Background: the armature of a 25 V motor has twelve slots, each filled with 28 enamelled wires of 0.6 mm. Something must keep the wires off the steel. Twelve go in each motor, so 6,000 a year.

- Slot section, measured from the armature's axis: a round bottom of 1 mm radius centred at 10.43 mm, then straight sides that open at 15° each from the centre line.
- A closing strip lies across the slot with its underside at 15.9 mm.
- The core is 40 mm long, with a 1 mm insulating board on each end, slotted to match.
- The wires need at least 16 mm² of the section.
- The windings are soaked in resin afterwards. A cut-out opens at 150 °C, which only a jam should reach.

The job is to line three sides of the slot without taking the wires' room. I use insulating card 0.25 mm thick, die-cut as a plain rectangle and folded hot over a form.

The fold's outer radius is 1 mm, so it lies on the slot's round bottom. The two legs are 5.8 mm long and follow the 15° sides to just under the closing strip, which can then slide in without catching them. About 17 mm² is left inside.

The length is 42 mm: the core plus both end boards. No steel edge is bare where the wires leave.

Heat is the weak point. Card suits short runs, but a jam near 150 °C ages it quickly, so this must be tested. Aramid paper of the same thickness would take the same fold.

CAD program (CadQuery, mm):

```python
"""Slot liner. Its origin lies on the axis of its fold."""

import math

import cadquery as cq

SHEET_T = 0.5
SHEETS = 80
SLOTS = 12
SLOT_ROOT_R = 1
INSULATOR_T = 1
LINER_T = 0.25
LINER_LEG = 5.8
CORE_L = SHEETS * SHEET_T
SLOT_L = CORE_L + 2 * INSULATOR_T
HALF_SLOT = 180 / SLOTS

inner_r = SLOT_ROOT_R - LINER_T
fold_x = math.cos(math.radians(90 + HALF_SLOT))
fold_y = math.sin(math.radians(90 + HALF_SLOT))

liner = (
    cq.Workplane("XY")
    .moveTo(SLOT_ROOT_R * fold_x, SLOT_ROOT_R * fold_y)
    .threePointArc((-SLOT_ROOT_R, 0), (SLOT_ROOT_R * fold_x, -SLOT_ROOT_R * fold_y))
    .polarLine(LINER_LEG, -HALF_SLOT)
    .polarLine(LINER_T, 90 - HALF_SLOT)
    .polarLine(LINER_LEG, 180 - HALF_SLOT)
    .threePointArc((-inner_r, 0), (inner_r * fold_x, inner_r * fold_y))
    .polarLine(LINER_LEG, HALF_SLOT)
    .polarLine(LINER_T, 90 + HALF_SLOT)
    .close()
    .extrude(SLOT_L)
)

result = liner
```
